A vacuum pump's exhaust leaves through a flat on the side of its base. This part connects that opening to the customer's KF25 backing line.

Measured from the flat, on the axis of the opening:
- Opening 24 mm in diameter. The flat is 64 mm wide.
- O-ring groove in the flat, 27 to 35 mm diameter; it needs a plain face over it.
- Four M4 threads on a 48 mm circle, the first at 45 degrees. Cap-screw heads are 7 mm across and 4 mm high, and a straight key must reach them.
- Outer end to KF25: 40 mm outside, rim 3 mm, back sloped 15 degrees, recess 26.2 x 2.5 mm.
- At least 20 mm free behind the rim for the clamp.
- Inside: vacuum up to 1 mbar, with halogen etch gas.
- 1,200 a year.

Everything except the screw holes is round, so it is turned in one piece from 304L and then drilled. That leaves no weld to leak, and bare stainless suits the gas.

The 24 mm bore carries straight on from the opening. A 2 mm wall makes the tube 28 mm outside, which is where the KF slope ends. The foot is 58 mm across, to surround the screws yet stay on the 64 mm flat, and 5 mm thick.

Length follows from the clamp. The screw heads end 9 mm from the flat. With 40 mm overall, the sloped back starts at 35.4 mm, so 26.4 mm stays free.

The rim's radius is 20 mm, and the screw heads begin at 20.5 mm, so screws and key pass straight in beside it.

The part in build123d (millimetres):

```python
"""Exhaust stub."""

from math import radians, tan
from build123d import *

CLEAR = {2: 2.4, 2.5: 2.9, 3: 3.4, 4: 4.5, 5: 5.5, 6: 6.6, 8: 9, 12: 13}
PORT_D = 24
PORT_BOLTS = (48, 4, 45)
STUB_L, STUB_FOOT_D, PORT_T, KF_D, KF_RIM, KF_TUBE, KF_RECESS, KF_DEPTH, KF_TAPER = 40, 58, 5, 40, 3, 28, 26.2, 2.5, 15
KF_RISE = (KF_D - KF_TUBE) / 2 * tan(radians(KF_TAPER))


def section(*corners):
    """Half section to revolve, from corners (diameter, z) or (diameter, z, chamfer)."""
    with BuildSketch(Plane.XZ) as sketch:
        Polygon(*[(d / 2, z) for d, z, *_ in corners], align=None)
        for d, z, size in (c for c in corners if len(c) == 3):
            chamfer(sketch.vertices().sort_by_distance((d / 2, z))[0], size)
    return sketch.sketch


def circle_of(bolts, z=0, under=False):
    d, count, start = bolts
    return [Pos(Z=z) * place * Rot(X=180 * under) for place in PolarLocations(d / 2, count, start).local_locations]


rim, neck = STUB_L - KF_RIM, STUB_L - KF_RIM - KF_RISE
with BuildPart() as stub:  # KF25 flange
    revolve(section((PORT_D, 0), (STUB_FOOT_D, 0), (STUB_FOOT_D, PORT_T), (KF_TUBE, PORT_T), (KF_TUBE, neck), (KF_D, rim),
                    (KF_D, STUB_L), (KF_RECESS, STUB_L), (KF_RECESS, STUB_L - KF_DEPTH), (PORT_D, STUB_L - KF_DEPTH)))
    with Locations(*circle_of(PORT_BOLTS)):
        Hole(CLEAR[4] / 2)

result = stub.part
```
